In a palletizing robot's frame, this piece holds the foot of the upright lift screw and the motor that drives it by belt. Datum: the screw's axis, x forward.
- Bearing housing, set in from above: 104 mm body, 140 mm flange, six M8 on 122 mm, first at 30°. The screw pulls it upward with 14.3 kN, 28 kN at peak.
- Frame walls: inner faces at y ±170. The right one has a window from x 81 to 240.
- Motor, standing on top: axis at x 153, y -177; 110 mm pilot, four M8 on 145 mm. It must move 6 mm toward the screw and 3 mm away.
- Guide rails and their blocks pass down through this level at x 13 to 58, |y| 105 to 165. Rail columns stand on top, x -12 to 13, |y| 105 to 170.
- Four buffers with M8 studs, 12 mm long, at x 70, y ±53 and ±86.
- A reducer, 250 mm across, stands at x 388.
- Yearly need: 200.

The screw's pull decides the thickness. Between the rail columns, half of 28 kN bends the plate over 75 mm, from a column's edge to the inner screws: 1,050 N m. There bore and screw holes leave 107 mm of width, and with the 1 mm spot face off, 107 × 19² / 6 gives 163 MPa. That is under S235's yield, at a peak that seldom comes, so 20 mm will do.

Laser cutting gives the odd outline in one step. Notches at both sides let rails and blocks run past, a tongue goes out through the wall's window to carry the motor, and the slanted front edge stays clear of the reducer. The motor's pilot and screws get slots 9 mm longer than round holes, lying along the belt.

The housing's seat must be square to the rails, so it is spot faced and bored after the frame is welded.

The part in build123d (millimetres):

```python
"""Drive plate. Notched for the lift's rails and lower blocks.

The origin lies on the reducer's axis, 388 mm ahead of the screw's, at the plate's underside; x is forward, z up.
"""

import math
from types import SimpleNamespace as Sizes
from build123d import *

def polar(radius, angle, about=(0, 0)):
    return about[0] + radius * math.cos(math.radians(angle)), about[1] + radius * math.sin(math.radians(angle))


CLEAR = {3: 3.4, 4: 4.5, 5: 5.5, 6: 6.6, 8: 9, 10: 11, 12: 13.5, 20: 22}
LEAD_IN = 0.5
SPOT_FACE = 1
SMALL_BUFFER = Sizes(d=30, h=25, stud=8, stud_l=12)
WALL_Y = 170
COLUMN_X = -400
COLUMN_Y = 105
COLUMN_T = 25
MOTOR_BAY = (-307, -148, 1640)  # from x, to x, top
DRIVE_T = 20
LIFT_RAIL = Sizes(size=30, length=720, y=135, w=28, h=26, waist=20.5, pitch=80, holes=9, screw=8, hole=9, head=14, sink=12, top=45, gap=6, block_w=60, block_l=97.4, steel_l=70, grid=40, deep=10, blocks=(-120, 0))
LIFT_SCREW = Sizes(d=50, lead=10, thread=599, nut=75, nut_l=90, flange=110, flange_t=16, flat=85, pcd=93, nut_bolt=10, angles=(15, 45, 135, 165, 195, 225, 315, 345),
                   journal=40, bearing=90, width=23, wall=7, lock=(58, 9), end=24, end_l=36, key=8, seat=27, bolt=8, bolt_l=50, bolt_pcd=122, bolt_start=30, cover=12, cover_bore=78, play=0.1)
LIFT_X = -388
LIFT_SADDLE_X = COLUMN_X + COLUMN_T + LIFT_RAIL.top
LOW_BUFFER_X = -318
LOW_BUFFER_Y = (53, 86)
MOTOR = Sizes(side=130, flange_t=12, pilot=110, pcd=145, shaft=24, rotor=72)
WAIST_BELT = Sizes(teeth=110, small=24, large=48, width=30, centres=294.41)
LIFT_BELT = Sizes(teeth=95, small=24, large=48, width=30, centres=234)
BELT_SLACKEN, BELT_TAKE_UP = 6, 3  # a motor's travel in its slots; only its own pulley has flanges, so the slack belt slides onto the other
MOTOR_X = (WAIST_BELT.centres**2 - LIFT_BELT.centres**2 + LIFT_X**2) / (2 * LIFT_X)
MOTOR_Y = math.sqrt(WAIST_BELT.centres**2 - MOTOR_X**2)
HIGH = (Align.CENTER, Align.CENTER, Align.MAX)


def circle_of(pcd, count, z=0, start=0, about=(0, 0)):
    return [Pos(*polar(pcd / 2, start + 360 * k / count, about), z) for k in range(count)]


def corners(width, height, z=0, about=(0, 0)):
    return [Pos(about[0] + i * width / 2, about[1] + j * height / 2, z) for i in (-1, 1) for j in (-1, 1)]


def drill(places, d, depth):
    with Locations(*places):
        Cylinder(d / 2, depth, align=HIGH, mode=Mode.SUBTRACT)


def cone_mouth(places, mouth, hole):
    with Locations(*places):
        Cone(hole / 2, mouth / 2, (mouth - hole) / 2, align=HIGH, mode=Mode.SUBTRACT)


def seat(places, d, depth):
    """A bored hole with its lead-in."""
    drill(places, d, depth)
    cone_mouth(places, d + 2 * LEAD_IN, d)


def outline(points, radius=0, plane=Plane.XY):
    """A face through the points, with round corners."""
    area = sum(a[0] * b[1] - a[1] * b[0] for a, b in zip(points, points[1:] + points[:1]))
    with BuildSketch(plane) as sketch:
        Polygon(*(points if area > 0 else points[::-1]), align=None)
        if radius:
            fillet(sketch.vertices(), radius)
    return sketch.sketch


def mirrored(point, z):
    return [Pos(point[0], i * point[1], z) for i in (-1, 1)]


def motor_slots(at, driven, thickness):
    """Slots for a motor's pilot and screws, along its belt to the `driven` pulley."""
    heading = math.degrees(math.atan2(driven[1] - at[1], driven[0] - at[0]))
    middle = polar((BELT_SLACKEN - BELT_TAKE_UP) / 2, heading, at)
    with BuildSketch() as slots:
        with Locations(middle):
            SlotCenterToCenter(BELT_SLACKEN + BELT_TAKE_UP, MOTOR.pilot + 0.6, rotation=heading)
        with Locations(*circle_of(MOTOR.pcd, 4, start=45, about=middle)):
            SlotCenterToCenter(BELT_SLACKEN + BELT_TAKE_UP, CLEAR[8], rotation=heading)
    extrude(slots.sketch, thickness, mode=Mode.SUBTRACT)


def housing_rim(screw):
    return screw.bolt_pcd / 2 + screw.bolt + 1


def housing_bolts(screw, z, about=(0, 0)):
    return circle_of(screw.bolt_pcd, 6, z, screw.bolt_start, about)


def housing_holes(screw, at, thickness):
    seat([Pos(*at, thickness)], screw.bearing + 2 * screw.wall, thickness)
    drill(housing_bolts(screw, thickness, at), screw.bolt, thickness)


DRIVE_PLATE_TOOLING = corners(108, 176, DRIVE_T, (-342, 0))
LOW_BUFFERS = [at for y in LOW_BUFFER_Y for at in mirrored((LOW_BUFFER_X, y), DRIVE_T)]
MOTOR_PLATE_EDGE = MOTOR_Y + 74

left, right, _ = MOTOR_BAY
rail, block = COLUMN_X + COLUMN_T - 1, LIFT_SADDLE_X + 3
rear = [(block, WALL_Y), (block, COLUMN_Y - 2), (rail, COLUMN_Y - 2), (rail, WALL_Y), (COLUMN_X - 17, WALL_Y), (LIFT_X - 68, 15)]
with BuildPart() as plate:
    extrude(outline([(right - 12, -MOTOR_PLATE_EDGE), (right - 12, -70), (-270, 60), (-270, WALL_Y), *rear, *[(x, -y) for x, y in reversed(rear)],
                     (left + 0.2, -WALL_Y), (left + 0.2, -MOTOR_PLATE_EDGE)]), DRIVE_T)
    motor_slots((MOTOR_X, -MOTOR_Y), (LIFT_X, 0), DRIVE_T)
    drill([Pos(LIFT_X, 0, DRIVE_T)], 2 * housing_rim(LIFT_SCREW) + 4, SPOT_FACE)
    housing_holes(LIFT_SCREW, (LIFT_X, 0), DRIVE_T - SPOT_FACE)
    drill(LOW_BUFFERS, SMALL_BUFFER.stud, DRIVE_T)
    drill(DRIVE_PLATE_TOOLING, CLEAR[6], DRIVE_T)

result = plate.part
```
